- The nose of an underwater vehicle bolts to the hull through this frame, made as two halves joined on the centre line.
- Positions are (y, z) from the hull's axis, in mm; the same shape serves port and starboard.
- Skin inside: y = 838, corners 288 mm. Deck and belly lie at z = ±838 out to y = 200, then fall toward the axis at 1.2 degrees.
- Four 80 mm square beams carry the nose, centred at (±330, ±330), and end flush with the frame's face.
- A 12 mm brace on each beam, welded to the frame's front from y = ±725 to ±815 at z = ±376, leads the beam's pull out to the side bolt.
- M16 bolts at (795, ±345) and (250, ±795), each pulled by up to about 4 kN when lifted.
- Vessels slide in through it lengthwise: 480 mm across at (0, -100), 420 mm at (±520, 0).
- Cable trunks pass at (712, ±712) in 64 mm holes. Two more such holes, at (570, ±490), are spare.
- Flooded with sea water.
- 6 a year.

The vessels decide this frame: they must pass through it, yet it has to stay stiff enough to hang the nose from. Each opening is 8 mm larger than its vessel, 488 and 428 mm, so they slide in with 4 mm all round. The narrowest web left between them is 71 mm.

The beams go through 80.6 mm square holes instead of butting on the face, so each can be welded all round. The plate alone would bend too easily between a beam's side and its side bolt, 425 mm further out, so the braces take that pull.

The edge stops at y = 836, but at z = ±828. By the start of the corner, at y = 550, the sloping skin has dropped 7 mm, and the frame still clears it.

It is laser-cut from 12 mm 5052 plate with all its holes. As nothing is countersunk or tapped, the second half is the same piece turned over. The halves meet above and below the large opening, over 684 and 484 mm.

The part in build123d (millimetres):

```python
"""Nose bulkhead half.

The plate is drawn flat: its x is the brief's y, its y is the brief's z, and it rises forward from the face that meets the hull, at z = 0.
"""

from collections import namedtuple
from math import asin, cos, degrees, hypot, radians, sin
from build123d import *

HALF = 850
CORNER = 300
SKIN = 12
INNER = HALF - SKIN
Taper = namedtuple("Taper", "length radius slope end_radius")
PARALLEL = 100  # nose and tail run straight this far
NOSE_TAPER = Taper(1600, 3500, 22, 200)
TAIL_TAPER = Taper(2750, 6000, 20, CORNER)
NOSE_BAND = 200  # half width of the bent strips between the nose shells
NOSE_DRAFT = 1.2  # on the flats of the nose shells
TAIL_SKIN = 10  # of the tail's side shells
PLATE = 12
FRAME_HALF = INNER - 1
BEAM = 80
LINER = 4  # rubber strip in the seats and cable ways
END_BEAM = 330
NOTCH_PLAY = 0.6
SECTION_BOLTS = [(795, 345), (795, -345), (250, 795), (250, -795)]
DUCT = 712
DUCT_D = 64
CLEAT, CLEAT_H = 40, 25
TRIM_AT = (250, -545)
TRIM_BOLT_Y = 120
CYLINDER_D = 480
POD_D = 420
LUG_OUT = 24
FLANGE_PITCH = 130  # two-bolt flanges of pumps, boxes and sensors
BAY_FRAMES = (0, 350, 750)
SONAR_FRAME, RAM_FRAME, FIN_FRAME, MOTOR_FRAME = 1320, 1800, 2128, 2370
TANK_Z = -100
BAY_POD_Y = 520
PAD_Y, PAD_Z = 570, 490  # pump and junction box
SWITCH_Y, SWITCH_Z = 775, 370  # close under the skin, where a hand magnet reaches it
WELL_HALF, WELL_FLOOR = 195, 355
LINE_WINDOW, LINE_WINDOW_Z = (180, 140, 40), 235  # the line sweeps the drum's width and depth
MAST_SLOT_TAIL, MAST_SLOT_DECK = (1260, 120), (1180, 160)  # length and half width
CLEARANCE = {3: 3.4, 5: 5.5, 6: 6.6, 8: 9, 10: 11, 12: 13.5, 16: 17.5}
DOWN = (Align.CENTER, Align.CENTER, Align.MAX)
FLIP = Rot(180, 0, 0)


def facing(origin, normal, x_dir=None):
    return Plane(origin, x_dir=x_dir, z_dir=normal).location


def drill(places, d, depth):
    with Locations(*places):
        Cylinder(d / 2, depth, align=DOWN, mode=Mode.SUBTRACT)


Contour = namedtuple("Contour", "start runs")  # runs: (length, radius), radius 0 if straight; each arc turns toward the axis


def contour(taper):
    """The line of the deck from a section's face round its end and back along the belly."""
    slope, tip = radians(taper.slope), taper.end_radius
    straight = (taper.length - PARALLEL - taper.radius * sin(slope) - tip * (1 - sin(slope))) / cos(slope)
    end = HALF - taper.radius * (1 - cos(slope)) - straight * sin(slope) - tip * cos(slope)
    side = [(PARALLEL, 0), (taper.radius * slope, taper.radius), (straight, 0), (tip * radians(90 - taper.slope), tip)]
    return Contour((0, HALF), [*side, (2 * end, 0), *side[::-1]])


NOSE_LINE, TAIL_LINE = contour(NOSE_TAPER), contour(TAIL_TAPER)


def girth(line):
    return sum(length for length, _ in line.runs)


def spot(line, s, inset=0):
    """The point at s along a contour, inset under it, and the contour's slope there."""
    (x, z), slope = line.start, 0
    for length, radius in line.runs:
        run = min(s, length)
        if radius:
            turned = slope + run / radius
            x, z, slope = x + radius * (sin(turned) - sin(slope)), z + radius * (cos(turned) - cos(slope)), turned
        else:
            x, z = x + run * cos(slope), z - run * sin(slope)
        s -= run
        if s <= 0:
            break
    return x - inset * sin(slope), z - inset * cos(slope), slope


def along(line, x, inset=0):
    """How far along a contour the station x lies."""
    low, high = -100, girth(line) / 2
    while high - low > 1e-7:
        middle = (low + high) / 2
        low, high = (middle, high) if spot(line, middle, inset)[0] < x else (low, middle)
    return round(low, 5)


def height(line, x, inset=0):
    return spot(line, along(line, x, inset), inset)[1]


def on_skin(line, x, y=0):
    """The place on the skin's outside over station x of its inside, looking outward."""
    px, pz, slope = spot(line, along(line, x, SKIN))
    return Pos(px, y, pz) * Rot(0, degrees(slope), 0)


def nose_shell_screws(frame_x):
    """Two on the side and one each on deck and belly, of the port shell."""
    side = [Rot(-90, 0, 0) * on_skin(NOSE_LINE, frame_x, y) for y in (-240, 240)]
    sloped = on_skin(NOSE_LINE, frame_x, NOSE_BAND) * Rot(-NOSE_DRAFT, 0, 0) * Pos(0, 60, 0)
    under = FLIP * on_skin(NOSE_LINE, frame_x, -NOSE_BAND) * Rot(NOSE_DRAFT, 0, 0) * Pos(0, -60, 0)
    return [*side, sloped, under]


def cleat_x(frame_x):
    """Cleats stand against a bulkhead's face, and astride every other frame."""
    return frame_x + PLATE / 2 if frame_x else PLATE + CLEAT / 2


def nose_band_screws(frame_x):
    return [on_skin(NOSE_LINE, cleat_x(frame_x), y) for y in (-110, 110)]


def tail_side_screws(frame_x):
    z = 240 if frame_x < RAM_FRAME else 90 if frame_x < FIN_FRAME else 0
    return [facing((cleat_x(frame_x), HALF, k), (0, 1, 0), (1, 0, 0)) for k in sorted({-z, z})]


def tail_panel_screws(frame_x):
    return [on_skin(TAIL_LINE, cleat_x(frame_x), y) for y in (-470, 470)]


NOSE_FRAMES = (*BAY_FRAMES, SONAR_FRAME)
NOSE_SHELL_SCREWS = {x: nose_shell_screws(cleat_x(x))[:2 if x == SONAR_FRAME else 4] for x in NOSE_FRAMES}
NOSE_DECK_SCREWS = {x: nose_band_screws(x) for x in (0, SONAR_FRAME)}
NOSE_BELLY_SCREWS = {x: nose_band_screws(x) for x in (0, BAY_FRAMES[2], SONAR_FRAME)}
TAIL_SIDE_SCREWS = {x: tail_side_screws(x) for x in (0, BAY_FRAMES[2], RAM_FRAME, MOTOR_FRAME)}
TAIL_PANEL_SCREWS = {x: tail_panel_screws(x) for x in (0, BAY_FRAMES[2], RAM_FRAME, FIN_FRAME)}
STERN_SCREWS = [turn * on_skin(TAIL_LINE, cleat_x(MOTOR_FRAME), y) for turn in (Pos(), FLIP) for y in (-300, 300)]


def holes(points, d):
    drill([Pos(*point, PLATE) for point in points], d, PLATE)


def both_sides(points):
    return sorted({(way * y, z) for y, z in points for way in (1, -1)})


def four_ways(y, z):
    return both_sides([(y, z), (y, -z)])


def flange_holes(y, z, turn=0, pitch=FLANGE_PITCH):
    return [(y + way * pitch / 2 * cos(radians(turn)), z + way * pitch / 2 * sin(radians(turn))) for way in (1, -1)]


def keep_port_half():
    split(bisect_by=Plane.YZ)


def lug_point(y, z, d, angle):
    return y + (d / 2 + LUG_OUT) * cos(radians(angle)), z + (d / 2 + LUG_OUT) * sin(radians(angle))


def mast_notch(half_width, floor):
    with BuildSketch() as notch:
        with Locations((0, floor + 250 * (1 if floor > 0 else -1))):
            RectangleRounded(2 * half_width, 500, 30)
    return notch.sketch


def bay_cleats(nose, x):
    """The skin screws that go into cleats on the frame at x."""
    if nose:
        shells = NOSE_SHELL_SCREWS[x]
        return [*shells, *(FLIP * p for p in shells), *NOSE_DECK_SCREWS.get(x, []), *(FLIP * p for p in NOSE_BELLY_SCREWS.get(x, []))]
    port = [p * Pos(0, 0, SKIN - TAIL_SKIN) for p in TAIL_SIDE_SCREWS.get(x, [])] + TAIL_PANEL_SCREWS.get(x, [])
    return [*port, *(FLIP * p for p in port), *(STERN_SCREWS if x == MOTOR_FRAME else [])]


def bay_frame_blank(nose, x):
    """A frame that clears the tapering skin, notched for its cleats and pierced for the four beams."""
    high = height(NOSE_LINE if nose else TAIL_LINE, x + PLATE, SKIN) - 2
    wide = high if nose else FRAME_HALF
    with BuildSketch() as blank:
        RectangleRounded(2 * wide, 2 * (high - 8 * nose), CORNER + 15 if x else CORNER - SKIN)
        for screw in bay_cleats(nose, x) if x else []:
            normal = Plane(screw).z_dir
            floor = (screw * Pos(0, 0, -SKIN - CLEAT_H)).position
            sink = abs(floor.X - x - PLATE * (normal.X > 0)) * normal.X / hypot(normal.Y, normal.Z)
            with Locations(Pos(floor.Y, floor.Z) * Rot(0, 0, -degrees(asin(normal.Y / hypot(normal.Y, normal.Z))) if normal.Z > 0 else 180 + degrees(asin(normal.Y / hypot(normal.Y, normal.Z)))) * Pos(0, -sink)):
                Rectangle(CLEAT + 0.4, 2 * CLEAT, align=(Align.CENTER, Align.MIN), mode=Mode.SUBTRACT)
        if x != MOTOR_FRAME:
            with Locations(*four_ways(END_BEAM + NOTCH_PLAY / 2, END_BEAM + NOTCH_PLAY / 2)):
                Rectangle(BEAM + NOTCH_PLAY, BEAM + NOTCH_PLAY, mode=Mode.SUBTRACT)
    return blank.sketch


TANK_LUG, BAY_POD_LUG = -45, 90
nose = True
x = BAY_FRAMES[0]

with BuildPart() as frame:
    extrude(bay_frame_blank(nose, x), PLATE)
    holes([(0, TANK_Z)], CYLINDER_D + 2 * LINER)
    holes([(BAY_POD_Y, 0)], POD_D + 2 * LINER)
    holes([(PAD_Y, PAD_Z), (PAD_Y, -PAD_Z)], DUCT_D)
    if x:
        extrude(mast_notch(WELL_HALF, WELL_FLOOR), PLATE, mode=Mode.SUBTRACT)
    else:
        holes(four_ways(DUCT, DUCT), DUCT_D)
        holes(SECTION_BOLTS, CLEARANCE[16])
    if x == BAY_FRAMES[1]:
        holes([lug_point(0, TANK_Z, CYLINDER_D, TANK_LUG), lug_point(BAY_POD_Y, 0, POD_D, BAY_POD_LUG)], 12)
        holes([*flange_holes(PAD_Y, -PAD_Z), *flange_holes(PAD_Y, -PAD_Z, 90), *flange_holes(SWITCH_Y, SWITCH_Z, 90)], 8)
    if nose and x == BAY_FRAMES[2]:
        holes([(TRIM_AT[0] + way * TRIM_BOLT_Y, TRIM_AT[1]) for way in (1, -1)], CLEARANCE[16])
    if not nose:
        extrude(mast_notch(MAST_SLOT_TAIL[1], -540) if x else mast_notch(MAST_SLOT_DECK[1], -500), PLATE, mode=Mode.SUBTRACT)
        with BuildSketch(), Locations((0, LINE_WINDOW_Z)):
            RectangleRounded(*LINE_WINDOW)
        extrude(amount=PLATE, mode=Mode.SUBTRACT)
    keep_port_half()

result = frame.part
```
